The open end of a gripper's air cylinder needs closing, in a way that a workshop can undo to change seals. Heights are from the gripper's base, in mm.

- Seat: anodised bore 21.025, straight from 3.0 to 5.0, then narrowing to 20.5 at 5.6.
- Below: a DIN 472 21 x 1 retaining ring, lying from 1.5 to 2.5.
- Above: the piston's 12 mm nose lands at 5.5, up to 120 times a minute, and then presses with up to 200 N. Air enters from the side through a 1.2 mm hole, from 5.7 to 6.9, and must not be blocked.
- Pressure 0.7 MPa from above, airtight.
- Filtered air, 5 to 50 °C.
- 3,000 a year.

Ring and piston leave 3 mm between them, and a disc fills it. Taken as solid and supported at its rim, it is bent to about 20 MPa at most by the piston's 200 N, so 6061-T6 is ample. It is turned from bar, faced on the parted side and hard anodised, which also hardens the face that the piston lands on.

The disc is 20.9 mm across, a loose fit that drops in by hand. A cone 0.6 mm long on its upper edge has the same slope as the seat and limits how far it can move up towards the air inlet.

Sealing is by a 1 mm O-ring round the rim. The groove is 19.4 mm across and 1.3 mm wide, which squeezes the cord by about 20%. It starts 0.7 mm above the lower face, so the O-ring lies wholly in the straight part of the bore.

A flat disc would give a workshop nothing to pull it out by: with the retaining ring off, it still lies 2.5 mm inside the bore, held by its O-ring. So it has a blind M3 hole in the middle of its lower face, flat-bottomed and 2 mm deep, and any long M3 screw draws it out. A bottoming tap, oversize to leave room for the anodising, threads the first 1.2 mm, which gives the screw two full turns. The hole leaves 1 mm of airtight wall, and the stress at the hole's edge, about twice 20 MPa, stays far below the 240 MPa at which 6061-T6 yields.

CAD program (CadQuery, mm):

```python
"""Cap: z up from its lower face, which lies 2.5 above the gripper's base."""

import cadquery as cq

SEAT_D = 21.05
SEAT_CONE = 0.6  # length of the cone that stops the cap
ENTRY_D = 20.5
CAP_D, CAP_T, CAP_CONE = 20.9, 3, 0.6
CAP_TAPER = CAP_CONE * (SEAT_D - ENTRY_D) / SEAT_CONE  # on the diameter, at the slope of its seat
CAP_GROOVE_D, STILL_GROOVE_W, CAP_LAND = 19.4, 1.3, 0.7  # for 1.0 cord, squeezed 20%
PULL_D, PULL_CORE_D, PULL_MOUTH = 3, 2.5, 0.2  # blind M3 hole, by which a screw draws the cap out
PULL_THREAD, PULL_DRILL = 1.2, 2  # its depths: full thread, and flat floor

r, pull, core, groove = (d / 2 for d in (CAP_D, PULL_D, PULL_CORE_D, CAP_GROOVE_D))
cap = (
    cq.Workplane("XZ")
    .polyline([
        (0, PULL_DRILL), (core, PULL_DRILL), (core, PULL_THREAD), (pull, PULL_THREAD), (pull, PULL_MOUTH), (pull + PULL_MOUTH, 0),
        (r, 0), (r, CAP_LAND), (groove, CAP_LAND), (groove, CAP_LAND + STILL_GROOVE_W), (r, CAP_LAND + STILL_GROOVE_W),
        (r, CAP_T - CAP_CONE), (r - CAP_TAPER / 2, CAP_T), (0, CAP_T),
    ])
    .close()
    .revolve(360, (0, 0, 0), (0, 1, 0))
)

result = cap
```
